Insulating body that guides two SFP+ cards onto forty contacts; 200,000 a year. Datum (mm): x from the mouth, y from the middle, z from the shell's underside.

- Cards 9.2 x 0.9 to 1.1, z 6.3 and 18.5, ending at x 44.3. Their modules have a shoulder 1.75 over the card, on the side away from the divider.
- Beams 0.2 thick, pitch 0.8, touch at x 41.5; upper rows 0.2 to +y, lower 0.2 to -y.
- Contact block of ten wafers, from behind: 8.0 wide, x 49.95 to 61.7, top z 22.7; key 3.4 high from x 48.2, z 12.4; barbs 0.4 high, x 57.6 to 59; two studs 0.35 proud of its +y side, x 51.5 and 61.15, z 12.4. It needs 400 N downward.
- Shell: walls 14.0 apart, roof z 24.55, cover x 62.25; guide tabs to y ±6.1, top z 19.8, x 49.6 to 52.9.
- Divider decks, inner faces z 9.45 and 15.35, end at x 48.7.
- Floor top z 0.25; press its pin bends, x 47.9, 31 N each.
- Board z -0.25; 1.25 holes at x 50.3, y ±4.75.
- Spring tangs 0.3 x 2.5: y ±6.2, z 2.6 and 22.2, x 56.5 to 61, with barbs 0.04 high on their upper and lower edges. Legs of the same section run forward to knees at x 48.2, which swing inward; from there arms cross to y ±0.7 at x 46.1.

Forty narrow channels and a press load call for a stiff moulding. I use 40% glass-filled PPS, injection-moulded along the card slots, with slides above and below.

Two noses reach forward to x 38.8. Their slots are 9.45 x 1.28 at the mouth, with a chamfered lead-in, and narrow slightly by draft. Channels at most 0.42 wide take the beams and leave walls of 0.38; their filling needs a trial. Funnels lead the beams in.

The body is 13.9 wide and stands on the board. Its flat top meets the roof, and a ceiling 1.8 thick passes the press load to the contact block. Rails grip the block near its tails, and a window in the ceiling takes its barbs. A 0.9 high toe reaches x 47.9 to press the floor's pins.

Side grooves take the guide tabs, and a tapered boss carries the divider's decks. The tangs press into slots of their own size. Two pegs, 1.15 thick, reach 2.95 below the foot.

The part in CadQuery (millimetres):

```python
"""Connector housing."""

from math import radians, tan
import cadquery as cq

T, BEND_R = 0.25, 0.2
PORT_W, PORT_H, PORT_L, DIVIDER_H, LENGTH = 14.0, 8.95, 48.8, 6.4, 62.5
HALF_W = PORT_W / 2 + T
MID = T + PORT_H + DIVIDER_H / 2
HEIGHT = 2 * MID
GUIDE_X = 51.25
GUIDE_W = 3.3
GUIDE_Z = 19.8
GUIDE_REACH = 1.15
PLAY = 0.1
SNUG = 0.05
RELIEF = 0.3
STANDOFF = 0.25
PLATE_L = 49.5
PLATE_PIN_X = 47.9
KICK_T, KICK_H, KICK_Y, KICK_Z = 0.3, 2.5, 6.2, 9.8
TANG_X = (56.5, 61.0)
PITCH, ROW_SHIFT = 0.8, 0.2  # seen from the mouth, a card's upper pads lie to the left (+y) and its lower pads to the right, either way up
CARD_Z = [MID + side * (DIVIDER_H / 2 + 2.9) for side in (-1, 1)]
SLOT_W, SLOT_H, SLOT_X, SLOT_LEAD = 9.45, 1.28, (38.8, 44.9), 0.7
NOSE_W, NOSE_H, NOSE_SHIFT, BOSS_X = 11.2, 4.8, 0.2, 46.9  # shifted to the divider, to clear the module's shoulder 1.75 over its card
CHANNEL_W, CHANNEL_H, FUNNEL_W, FUNNEL_L, BEAM_ROOM_H = 0.42, 2.9, 0.6, 0.5, 2.8
HOUSING_X, HOUSING_W, HOUSING_H, DRAFT = (PORT_L, LENGTH - T - PLAY), 13.9, HEIGHT - T, 0.5
GROOVE_Z, GROOVE_DEPTH = (GUIDE_Z - 1, GUIDE_Z + SNUG), GUIDE_REACH + 0.15  # the guides hold the housing up to the roof
RECESS_Z, RECESS_DEPTH, RECESS_END = (4.9, 17.8), 1.6, 60.5
KICK_ROOM_DEPTH, TANG_LIP, RAIL_H = 2.4, 0.6, 1.2
PEG_X, PEG_Y, PEG_D, PEG_L = 50.3, 4.75, 1.15, 3.2
TOE_H = 0.9  # under the lower kick-out springs
POCKET_X, POCKET_L, POCKET_DEPTH = (52.55, 56.35), 2.7, 0.7
WAFERS = "GABGABGABG"
WAFER_X = (49.95, 61.7)
STACK_W = len(WAFERS) * PITCH
ROOM_W = STACK_W + 0.15
WAFER_H = 22.7
KEY_X = 48.2
KEY_H = 3.4
GATE_ROOM = 0.3
STUD_X = (51.5, 61.15)
STUD_D = 0.7
STUD_H = 0.35
BARB_X = (57.6, 59.0)


def drafted(plane, width, height, length, angle=DRAFT, points=((0, 0),)):
    """A block that narrows along z."""
    return cq.Workplane(plane).pushPoints(points).rect(width, height).extrude(length, taper=angle)


def forward(x, z):
    return cq.Plane((x, 0, z), (0, -1, 0), (-1, 0, 0))


def rearward(x, z):
    return cq.Plane((x, 0, z), (0, 1, 0), (1, 0, 0))


def card_slot(z):
    return drafted(rearward(SLOT_X[0], z), SLOT_W, SLOT_H, SLOT_X[1] - SLOT_X[0])


front, rear = HOUSING_X
mouth, floor = SLOT_X
room_x, slope = WAFER_X[0], 2 * tan(radians(DRAFT))
rows = [(up * ROW_SHIFT, up * CHANNEL_H / 4) for up in (-1, 1)]
columns = [(i - (len(WAFERS) - 1) / 2) * PITCH for i in range(len(WAFERS))]
sides = [(-HALF_W, 0), (HALF_W, 0)]
front_w = HOUSING_W - slope * (rear - front)

# it stands on the board, and its flat top takes the press through the cage's roof
housing = (
    cq.Workplane("XY", origin=(0, 0, -STANDOFF))
    .polyline([(rear, -HOUSING_W / 2), (rear, HOUSING_W / 2), (front, front_w / 2), (front, -front_w / 2)])
    .close()
    .extrude(HOUSING_H + STANDOFF)
    .edges(">Z and (not >X)")
    .fillet(2 * BEND_R)  # leads in, and clears the body's bends
)
housing = housing.cut(
    drafted(forward(rear, 0), ROOM_W + slope * (rear - room_x), 2 * WAFER_H + slope * (rear - room_x), rear - room_x)
)

# rails without draft, which grip the wafers just above their tails
rails = (
    cq.Workplane("XY", origin=(0, 0, -STANDOFF))
    .polyline([
        (room_x, STACK_W / 2),
        (WAFER_X[1], STACK_W / 2),
        (rear, STACK_W / 2 + RELIEF),
        (room_x, STACK_W / 2 + RELIEF),
    ])
    .close()
    .extrude(RAIL_H)
    .mirror("XZ", union=True)
)
housing = housing.union(rails)

# groove for the last wafer's studs
housing = housing.cut(
    drafted(forward(rear, MID), 2 * (STUD_H + PLAY), 2 * STUD_D, rear - STUD_X[0] + STUD_D, points=[(-ROOM_W / 2, 0)])
)

# toe that presses the bottom plate's three pins into the board
housing = (
    housing.union(drafted(forward(front, T + TOE_H / 2), NOSE_W, TOE_H, front - PLATE_PIN_X))
    .edges("<X")
    .chamfer(0.2)
)

# card noses
nose_points = [(0, CARD_Z[0] + NOSE_SHIFT), (0, CARD_Z[1] - NOSE_SHIFT)]
housing = (
    housing.union(drafted(forward(front, 0), NOSE_W, NOSE_H, front - mouth, points=nose_points))
    .edges("<X")
    .chamfer(0.2)
)

# tapered boss that finds and carries the divider's decks
housing = housing.union(drafted(forward(front, MID), NOSE_W, DIVIDER_H - 2 * T - SNUG, front - BOSS_X, 10))

# seat of the wafers' keys, with room for their gate stubs
housing = housing.cut(drafted(forward(room_x, MID), ROOM_W, KEY_H + SNUG, room_x - KEY_X + GATE_ROOM))

for z in CARD_Z:
    # rooms for the beams
    housing = housing.cut(drafted(forward(room_x, z), ROOM_W, BEAM_ROOM_H, room_x - floor))
    housing = housing.cut(card_slot(z))
    # the card's lead-in, and a channel for each beam
    housing = housing.cut(drafted(rearward(mouth, z), SLOT_W + SLOT_LEAD, SLOT_H + SLOT_LEAD, SLOT_LEAD, 30))
    for shift, rise in rows:
        channel_points = [(shift + y, rise) for y in columns]
        housing = housing.cut(
            drafted(rearward(mouth, z), CHANNEL_W, CHANNEL_H / 2, floor - FUNNEL_L - mouth, points=channel_points)
        )

# funnels that lead the beams into their channels
funnel = cq.Sketch().trapezoid(FUNNEL_W, FUNNEL_L, 76, angle=90)
for z, up in ((z, up) for z in CARD_Z for up in (-1, 1)):
    housing = housing.cut(
        cq.Workplane("XY", origin=(0, 0, z))
        .pushPoints([(floor - FUNNEL_L / 2, up * ROW_SHIFT + y) for y in columns])
        .placeSketch(funnel)
        .extrude(up * (BEAM_ROOM_H / 2 - SNUG))
    )

# grooves for the guides, cored cheeks, and rooms for the springs' legs
pockets = [(GROOVE_Z, GROOVE_DEPTH, GUIDE_X + GUIDE_W / 2 + SNUG), (RECESS_Z, RECESS_DEPTH, RECESS_END)]
for z in (MID - KICK_Z, MID + KICK_Z):
    pockets += [
        ((z - KICK_H / 2 - PLAY, z + KICK_H / 2 + PLAY), KICK_ROOM_DEPTH, TANG_X[0]),
        ((z - KICK_H / 2 + TANG_LIP, z + KICK_H / 2 - TANG_LIP), HALF_W - KICK_Y, TANG_X[1]),
    ]
for (low, high), depth, end in pockets:
    housing = housing.cut(
        drafted(rearward(front, (low + high) / 2), 2 * depth, high - low, end - front, points=sides)
    )

# the springs' knees swing in here
knee_y = HALF_W - KICK_ROOM_DEPTH + SNUG
housing = (
    housing.edges("|Z")
    .edges(cq.selectors.BoxSelector((front - SNUG, -knee_y, 0), (front + SNUG, knee_y, HEIGHT)))
    .chamfer(0.5)
)

# lead-ins for the guides
housing = housing.cut(
    drafted(
        rearward(front, sum(GROOVE_Z) / 2),
        2 * (GROOVE_DEPTH + RELIEF),
        GROOVE_Z[1] - GROOVE_Z[0] + 2 * RELIEF,
        2 * RELIEF,
        30,
        points=sides,
    )
)

# slots that grip the springs' tangs
housing = housing.cut(
    cq.Workplane(rearward(TANG_X[0], MID))
    .rarray(2 * KICK_Y, 2 * KICK_Z, 2, 2)
    .rect(KICK_T, KICK_H)
    .extrude(TANG_X[1] - TANG_X[0])
)

# window for the wafers' barbs
housing = housing.cut(
    cq.Workplane("XY", origin=(sum(BARB_X) / 2, 0, HOUSING_H))
    .box(BARB_X[1] - BARB_X[0] + 2 * SNUG, ROOM_W, 2 * (HOUSING_H - WAFER_H))
)

# recess for the gate's stub
housing = housing.cut(
    cq.Workplane("XY", origin=(rear, 0, HOUSING_H))
    .box(2 * GATE_ROOM, ROOM_W / 2, 2 * (HOUSING_H - WAFER_H))
)

# step that lies on the bottom plate
housing = housing.cut(cq.Workplane("XY").box(2 * (PLATE_L + PLAY), HOUSING_W, 2 * T))

# pockets underneath
housing = housing.cut(
    cq.Workplane("XY", origin=(0, 0, -STANDOFF))
    .pushPoints([(x, side * (PEG_Y + HALF_W / 2)) for x in POCKET_X for side in (-1, 1)])
    .rect(POCKET_L, HALF_W)
    .extrude(POCKET_DEPTH)
)

peg = cq.Solid.makeCone(
    PEG_D / 2, (PEG_D - slope * PEG_L) / 2, PEG_L, cq.Vector(0, 0, 0), cq.Vector(0, 0, -1)
)
pegs = cq.Workplane("XY").pushPoints([(PEG_X, PEG_Y), (PEG_X, -PEG_Y)]).eachpoint(lambda loc: peg.moved(loc))
housing = housing.union(pegs).edges("<Z").chamfer(0.25)

result = housing
```
